Close the gear room on the side of a robot's wrist. Origin: the wrist's bending axis where it meets the housing's joint face. x leads to the elbow, z outward.

- Joint: flat, round, 149 mm across with a 124 mm opening. From x = 38 it rises at 45° towards the elbow until it meets the outer skin near x = 91.
- Turning inside: a ring gear of 112 mm, 12.5 mm high; a second of 80 mm, 14.5 mm high; a shaft end 20 mm high.
- Two pinions of 14 mm along x, centres at y = -26, z = 20 and at y = 23, z = 22, reaching forward to x = 17. Behind the teeth their shafts are 17 mm, and from x = 57.5 they widen to a 23 mm collar. Their 45 mm sleeves begin at x = 62.
- The bearings load the housing only.
- The room holds oil and is filled from this side. Light, IP54, must come off for shimming.
- 3,000 a year.

Nothing bears on this part, so it is a light shell that must hold oil. I cast it in A356 aluminium in a steel mould. All its hollows open towards the joint and are drafted, so a steel core draws straight out, and the inside needs no machining.

The hollow follows the gears: a shallow dome over the two rings, a pocket 32 mm deep that clears the higher pinion's head by 3 mm and its shaft by 1.5 mm, and a tunnel over the sleeves. On the sloping flat at the nose the wall is about 6.3 mm.

A flat and a 45° ramp cannot both seat metal to metal. The flat seats on a film of anaerobic flange sealant and sets the height; the ramp is cut 0.3 mm back, and liquid gasket fills the gap. Two 4 mm dowel holes bring the cover back to the same place after shimming.

Five blind M4 threads on a 67 mm radius take screws from the housing's side, so none pierces the outside. An M10 × 1 port in a spot-faced boss takes the oil.

Two gaps to turning steel set the port's height and the tunnel's start. Shims move these parts by up to 0.3 mm and a cast face varies by about 0.4 mm, so a gap can shrink by 0.7 mm. The port's boss ends 2.5 mm above the smaller ring gear; 2 mm further in, it would leave 0.5 mm and could rub. The tunnel starts ahead of the higher pinion's collar, where its front edge stands 1.5 mm from the shaft; 2 mm further back, the edge would stand 0.6 mm from the collar and could rub too.

CAD program (CadQuery, mm):

```python
"""Gear cover. The origin is the wrist centre, on the bending axis 74 mm inside the joint face; x leads to the elbow, -y is the brief's z (outward) and z is the brief's y."""

import math
import cadquery as cq

DRAFT = 1.2
PLAY = 0.02
PITCH, TAP_DRILL = 0.7, 3.3  # of the M4 screws
PLUG_D, PLUG_PITCH, PLUG_L = 10, 1, 8  # taper plugs of the grease and oil ports

SMALL_DOWEL = (4, 10)
SEAM = 270
WRIST_PARTING = 62
BAND = 24  # half the flat band along the gear side
WRIST_ROWS = [(0, 75, 88, 125), (SEAM + 8, 79, 101, 130)]
NOSE_SLOPE = [(2, -126), (-82, -84), (-82, -134), (2, -134)]
GEAR_COVER_H, RAMP_X, RAMP_END, SEALANT_T = 74, 38, 93, 0.3  # the gear cover's joint is flat, and from RAMP_X it rises at 45 degrees over the sleeves
BOLT_D, BOLT_L, BOLT_GRIP = 4, 25, 18
GEAR_COVER_BOLTS = [(67 * math.cos(math.radians(a)), 67 * math.sin(math.radians(a))) for a in (64, 122, 180, 238, 296)]
GEAR_COVER_PINS = [(0, 68), (0, -68)]
GEAR_ROOM = [(62, 0), (61.5, 9), (57.5, 15), (34, 27), (0, 30)]  # radius, above the joint
GEAR_TUNNEL, TUNNEL_R, TUNNEL_X = [(-70, -50), (-116.4, -48.8), (-120.2, 45.6), (-70, 47)], 23, 56  # over the two sleeves; it starts ahead of the pinions' collars
PINION_WAY, PINION_WAY_H = (11, 62, -37, 34), 106  # over the pinions' teeth
OIL_PORT, OIL_PORT_SINK = (17, -100, -47), 25  # its boss ends 2.5 above the smaller ring gear


def side(x, y, z):
    """Workplane with x and z; its normal is -y."""
    return cq.Workplane("XZ", origin=(x, y, z))


def crowned(half, shoulder, band):
    """Half width at the shoulder, and the middle of the crowned slope."""
    top = half - (shoulder - WRIST_PARTING) * math.tan(math.radians(DRAFT + 0.3))
    return top, (-(shoulder + band) / 2 - 2.5, (top + BAND) / 2 + 1.5)


def gear_side(x, half, shoulder, band):
    """A section of the gear side: flat top and bottom, two crowned slopes, and the band between them."""
    top, crown = crowned(half, shoulder, band)
    return (
        cq.Workplane("YZ", origin=(x, 0, 0))
        .moveTo(-shoulder, -top)
        .lineTo(-WRIST_PARTING, -half)
        .lineTo(-WRIST_PARTING, half)
        .lineTo(-shoulder, top)
        .threePointArc(crown, (-band, BAND))
        .lineTo(-band, -BAND)
        .threePointArc((crown[0], -crown[1]), (-shoulder, -top))
        .close()
        .val()
    )


def wrist_skin():
    """Wrist housing and gear cover as one: the beam, and the round nose with its sloping flat."""
    beam = cq.Workplane(obj=cq.Solid.makeLoft([gear_side(*row) for row in WRIST_ROWS], True))
    _, half, shoulder, band = WRIST_ROWS[0]
    top, crown = crowned(half, shoulder, band)
    nose = (
        cq.Workplane("YZ")
        .moveTo(-WRIST_PARTING, 0)
        .lineTo(-WRIST_PARTING, half)
        .lineTo(-shoulder, top)
        .threePointArc(crown, (-band, BAND))
        .lineTo(-band, 0)
        .close()
        .revolve(180, (0, 0, 0), (-1, 0, 0))
    )
    slope = cq.Workplane("XY").polyline(NOSE_SLOPE).close().extrude(90, both=True)
    return beam.union(nose).cut(slope)


def cover_side():
    """All that lies on the gear cover's side of its joint."""
    h, foot = GEAR_COVER_H, RAMP_X - SEALANT_T * math.sqrt(2)
    return (
        cq.Workplane("XY")
        .polyline([(-120, -h), (foot, -h), (foot + 70, -h - 70), (-120, -h - 70)])
        .close()
        .extrude(90, both=True)
    )


def gear_cover_room():
    """Room for the two ring gears and their pinions, and a tunnel for the sleeves.."""
    tunnel = (
        cq.Workplane("YZ", origin=(TUNNEL_X - 2, 0, 0))
        .polyline(GEAR_TUNNEL)
        .close()
        .extrude(RAMP_END - TUNNEL_X + 4)
        .edges("|X")
        .filter(lambda e: e.Center().y < -GEAR_COVER_H)
        .fillet(TUNNEL_R)
    )
    # the tunnel's front end falls away from the parting
    front, parting = TUNNEL_X - 1, GEAR_COVER_H - 4
    lean = 120 * math.tan(math.radians(DRAFT))
    tunnel = tunnel.intersect(
        cq.Workplane("XY")
        .polyline([(front, -parting), (front + lean, -parting - 120), (RAMP_END + 10, -parting - 120), (RAMP_END + 10, -parting)])
        .close()
        .extrude(120, both=True)
    )

    gears = (
        cq.Workplane("XY")
        .polyline([(r, -GEAR_COVER_H - h) for r, h in [(0, -4), (GEAR_ROOM[0][0] + 0.2, -4), *GEAR_ROOM[1:]]])
        .close()
        .revolve(360, (0, 0, 0), (0, 1, 0))
    )

    x0, x1, z0, z1 = PINION_WAY
    pinions = (
        side((x0 + x1) / 2, 4 - GEAR_COVER_H, (z0 + z1) / 2)
        .placeSketch(cq.Sketch().rect(x1 - x0, z1 - z0).vertices().fillet(6))
        .extrude(PINION_WAY_H - GEAR_COVER_H + 4, taper=DRAFT)
        .faces("<Y")
        .edges()
        .fillet(2)
    )

    boss = (
        cq.Workplane("ZX", origin=(OIL_PORT[0], -118, OIL_PORT[2]))
        .circle(OIL_PORT_SINK / 2 + 4)
        .extrude(118 + OIL_PORT[1] + PLUG_L + 1, taper=DRAFT)
    )
    return gears.union(pinions).union(tunnel).cut(boss)


def tapped_hole(d, thread):
    """Blind tapped hole along z; the tap drill goes deeper and ends in its point."""
    r, depth = TAP_DRILL / 2, thread + 2 * PITCH
    return (
        cq.Workplane("XZ")
        .polyline([(0, 0), (d / 2, 0), (d / 2, thread), (r, thread), (r, depth), (0, depth + r * math.tan(math.radians(20)))])
        .close()
        .revolve(360, (0, 0, 0), (0, 1, 0))
        .val()
    )


cover = wrist_skin().intersect(cover_side()).cut(gear_cover_room())

joint = side(0, -GEAR_COVER_H, 0)
tap = tapped_hole(BOLT_D, math.ceil(BOLT_L - BOLT_GRIP + 2 * PITCH))
cover = cover.cut(joint.pushPoints(GEAR_COVER_BOLTS).eachpoint(lambda loc: tap.moved(loc), True))

# Reamed holes that slide onto the dowels
pin_d, pin_l = SMALL_DOWEL
cover = cover.cut(joint.pushPoints(GEAR_COVER_PINS).circle((pin_d + PLAY) / 2).extrude(pin_l / 2 + 2))

# The oil port: its sink, and the plug's thread
cover = cover.cut(side(*OIL_PORT).circle(OIL_PORT_SINK / 2).extrude(30))
cover = cover.cut(side(*OIL_PORT).circle(PLUG_D / 2).extrude(-(PLUG_L + 2 * PLUG_PITCH)))

result = cover
```
